A drone's thin domed lid, 0.9 mm thick with an inside radius of 200.1 mm, has to be joined to a flat hinge leaf. The leaf lies level, its upper face 2.6 mm above the lid's rim, and is 30 mm long and 0.9 thick. Its pin runs across, 1 mm inside the lid's outer edge, and the leaf ends 11 mm inward of the pin. The leaf has two countersunk holes for 2.5 mm rivets, 20 mm apart and 6.6 mm inward of the pin. Through the lid come two 2 mm rivets, 18 mm apart and about 16 mm up the slope from the rim. The gasket under the shut lid lifts it against the hinge with up to 70 N. Nothing limits the part further up the slope for 30 mm. Make 300 a year.

One side has to follow a sphere and the other a level leaf, in a piece the size of a thumb. At 300 a year I sinter it in PA12, which needs no tool for either shape.

An oval skin, 70 x 28 mm and 1.5 thick, spreads the 70 N over the thin lid. Its outer face has a 200 mm radius, which leaves 0.1 mm for adhesive. The oval is cut off level at the leaf's height. There a block, 30 mm long and up to 5 mm high, fills most of the wedge between leaf and dome.

The leaf's rivets pass through 2.7 mm holes into 4.5 mm pockets sunk from the domed side. Under each pocket 1.1 mm of nylon remains; with the 0.9 mm leaf the rivet grips 2 mm. The formed rivet ends lie in the pockets, under the lid. They must be set flat, 0.8 mm high: at their outer edge the lid leaves only 1 mm. Two 2.2 mm holes take the rivets through the lid.

The part in build123d (millimetres):

```python
"""Hinge backing. An oval doubler inside the lid, with a level block for the leaf.

The origin lies on the dome's axis, 51.5 below the lid's rim; Z is up and the hinge is toward -Y.
"""

import math
from build123d import *

FRONT = 270
GLUE = 0.1  # bond line of epoxy between lid and backing
CROWN_TOP = 122.5
CROWN_R = 201  # one sphere runs over the lid and the body's rim
LEDGE = 50.5
CROWN_CENTRE = CROWN_TOP - CROWN_R
LID_WALL = 0.9
LID_GAP = 1  # the gasket fills it
LID_RIM = LEDGE + LID_GAP
LID_D = 2 * math.sqrt(CROWN_R**2 - (LID_RIM - CROWN_CENTRE) ** 2)
HINGE_L, HINGE_W, HINGE_T = 30, 22, 0.9
KNUCKLE_D = 3.6
HINGE_HOLE_X = 6.6
HINGE_HOLE_PITCH = 20
HINGE_SET_IN = 1  # the pin behind the lid's edge
SUNK_RIVET, LEAF_POCKET_D, BLOCK_GRIP = 2.5, 4.5, 2
HINGE_RIVET, HINGE_RIVET_UP, HINGE_RIVET_PITCH = 2, 17, 18  # through lid and backing, set further up the slope to clear the leaf
HINGE_BACKING_L, HINGE_BACKING_W, HINGE_BACKING_T, HINGE_BLOCK_H = 70, 28, 1.5, 5
RIVET_PLAY = 0.1
HIGH = (Align.CENTER, Align.CENTER, Align.MAX)


def crown(side, angle):
    """A place on the crown's sphere, at an angle from its top: Z points out, X up the slope."""
    return Pos(0, 0, CROWN_CENTRE) * Rot(0, 0, side + 180) * Rot(0, -angle, 0) * Pos(0, 0, CROWN_R)


def slope(across, height=0):
    """The angle at the crown's centre of a point that lies beside and above a place on the crown."""
    return math.degrees(math.atan2(across, CROWN_R + height))


SEAM = math.degrees(math.acos((LEDGE + LID_GAP / 2 - CROWN_CENTRE) / CROWN_R))
HINGE_PIN = Vector(0, HINGE_SET_IN - LID_D / 2, LEDGE + KNUCKLE_D / 2)
BODY_LEAF = Pos(0, HINGE_PIN.Y, LEDGE) * Rot(0, 0, FRONT)
LID_LEAF = BODY_LEAF * Pos(0, 0, KNUCKLE_D) * Rot(0, 180, 0)
BODY_LEAF_RIVETS, LID_LEAF_RIVETS = ([leaf * Pos(side * HINGE_HOLE_X, y * HINGE_HOLE_PITCH / 2, HINGE_T) for y in (-1, 1)] for leaf, side in ((BODY_LEAF, -1), (LID_LEAF, 1)))
HINGE_BACKING_SEAT = crown(FRONT, SEAM - slope(HINGE_RIVET_UP))
HINGE_RIVETS = [HINGE_BACKING_SEAT * Pos(0, 0, -CROWN_R) * Rot(y * slope(HINGE_RIVET_PITCH / 2), 0, 0) * Pos(0, 0, CROWN_R) for y in (-1, 1)]
HINGE_GRIP = round(LID_WALL + GLUE + HINGE_BACKING_T, 1)
CROWN_BELOW = Pos(0, 0, -CROWN_R) * Rot(90, 0, 0)  # the crown's centre, seen from a place on it

with BuildPart() as plate:
    with BuildSketch(Plane(HINGE_BACKING_SEAT)):
        Ellipse(HINGE_BACKING_W / 2, HINGE_BACKING_L / 2)
    extrude(amount=-HINGE_BACKING_W)
    with Locations(HINGE_BACKING_SEAT * CROWN_BELOW):
        Sphere(CROWN_R - HINGE_GRIP, mode=Mode.SUBTRACT)
    split(bisect_by=Plane(LID_LEAF), keep=Keep.BOTTOM)
    with Locations(LID_LEAF * Pos(HINGE_W / 4, 0, 0)):
        Box(HINGE_W / 2, HINGE_L, HINGE_BLOCK_H, align=HIGH)
    with Locations(HINGE_BACKING_SEAT * CROWN_BELOW):
        Sphere(CROWN_R - LID_WALL - GLUE, mode=Mode.INTERSECT)
    with Locations(*[seat * Pos(0, 0, -BLOCK_GRIP - HINGE_W) * Rot(180, 0, 0) for seat in LID_LEAF_RIVETS]):
        CounterBoreHole(SUNK_RIVET / 2 + RIVET_PLAY, LEAF_POCKET_D / 2, HINGE_W, 2 * HINGE_W)
    with Locations(*HINGE_RIVETS):
        Hole(HINGE_RIVET / 2 + RIVET_PLAY, HINGE_GRIP + 1)

result = plate.part
```
